When an AGV's lift rises, a gap opens between its lift plate and the deck. This part closes the rear half of it against fingers.

- Datum: the lift's centre, x right, y forward, heights from the lift plate's underside.
- The plate is 20 mm thick. Its edge runs from (−210, 0) to (−210, −70), steps at 45° to (−190, −90), then runs straight to (−190, −216), (190, −216) and up the right side. The two rear corners have a radius of 18 mm, the step's corners 6 mm at (−210, −70) and 7.5 mm at (−190, −90).
- The front half's guard begins at y = 0.5 on the left. Another guard begins at y = −153 on the right.
- M4 threads at mid-thickness: (−210, −20), (−140, −216), (140, −216).
- Raised, the deck's top is at −24 mm. The plate sinks 60 mm through a deck opening that clears its edge by 6 mm.
- The lead of the turntable's home switch must be tied along the rear edge, between x = 60 and 160.
- 400 a year.

The skirt has to hang down to the deck when raised, yet slip through a 6 mm gap when lowered. A strip of 1.5 mm aluminium 5052 does both. With button-head screws, 2.2 mm high, it leaves 2.3 mm to the deck.

It is 44 mm high: 20 mm lies against the plate's edge for the screws and 24 mm hangs below, level with the deck's top at full height.

Laser-cut flat, the strip gets four bends: two of 45° at the step, with 6 mm inside radius, and two of 90° at the corners, with 18 mm to match the plate. It starts 0.5 mm behind the middle on the left and ends at y = −156 on the right, just short of the next guard.

Three 4.5 mm holes meet the M4 threads. Two 4 mm holes near the lower edge, at x = 60 and 160, take the ties for the home switch's lead, so it travels with the lift. Powder coating finishes it.

CAD program (CadQuery, mm):

```python
"""Rear skirt."""

import math
import cadquery as cq

SEAM = 1
FRAME = (380, 432)
FRAME_R = 18
FRAME_T = 20
FRAME_EAR = 42
FLANK_R = 6
CHEEK_X, CHEEK_Y = 210, 70  # where the side steps in
SKIRT_T, SKIRT_DROP, SKIRT_GAP = 1.5, 24, 4
SKIRT_SCREW_X, SKIRT_SCREW_Y, SKIRT_TIE_XS = 140, 20, (60, 160)
MODULE = 3
RING_TEETH = 138
TURN_TEETH = 23
TURN_BEARING, TURN_DISTANCE = -27, MODULE * (RING_TEETH + TURN_TEETH) / 2
CLEAR = {3: 3.4, 4: 4.5, 5: 5.5, 6: 6.6, 8: 9, 10: 11}


def polar(radius, angle):
    return radius * math.cos(math.radians(angle)), radius * math.sin(math.radians(angle))


TURN_AT = polar(TURN_DISTANCE, TURN_BEARING)
MITRE = math.tan(math.radians(45 / 2))


def frame_half(gap):
    """A block with the outline of the frame's rear half, so far outside it; it ends where the skirt ends."""
    x, y, cheek, more = FRAME[0] / 2 + gap, FRAME[1] / 2 + gap, CHEEK_X + gap, gap * MITRE
    first, last = -SEAM / 2, TURN_AT[1] - FRAME_EAR - SKIRT_GAP
    corners = [
        (-cheek, -(CHEEK_Y + more), FLANK_R + gap),
        (-x, -(CHEEK_Y + more + cheek - x), FLANK_R + SKIRT_T - gap),
        (-x, -y, FRAME_R + gap),
        (x, -y, FRAME_R + gap),
    ]
    block = (
        cq.Workplane("XY", origin=(0, 0, -SKIRT_DROP))
        .polyline([(-cheek, first), *[(u, v) for u, v, _ in corners], (x, last), (0, last), (0, first)])
        .close()
        .extrude(FRAME_T + SKIRT_DROP)
    )
    for u, v, radius in corners:
        middle = (u, v, (FRAME_T - SKIRT_DROP) / 2)
        block = block.edges("|Z").edges(cq.selectors.NearestToPointSelector(middle)).fillet(radius)
    return block


# Half of the guard that closes the gap between the raised lift plate, here called the frame, and the deck
skirt = frame_half(SKIRT_T).cut(frame_half(0))

rear = cq.Workplane("XZ", origin=(0, -FRAME[1] / 2, 0))
side = cq.Workplane("YZ", origin=(-CHEEK_X, 0, 0))

result = (
    skirt
    .copyWorkplane(rear)
    .pushPoints([(s * SKIRT_SCREW_X, FRAME_T / 2) for s in (-1, 1)])
    .circle(CLEAR[4] / 2)
    .cutBlind(SKIRT_T)
    .copyWorkplane(side)
    .pushPoints([(-SKIRT_SCREW_Y, FRAME_T / 2)])
    .circle(CLEAR[4] / 2)
    .cutBlind(-SKIRT_T)
    .copyWorkplane(rear)
    .pushPoints([(x, 5 - SKIRT_DROP) for x in SKIRT_TIE_XS])  # for cable ties
    .circle(4 / 2)
    .cutBlind(SKIRT_T)
)
```
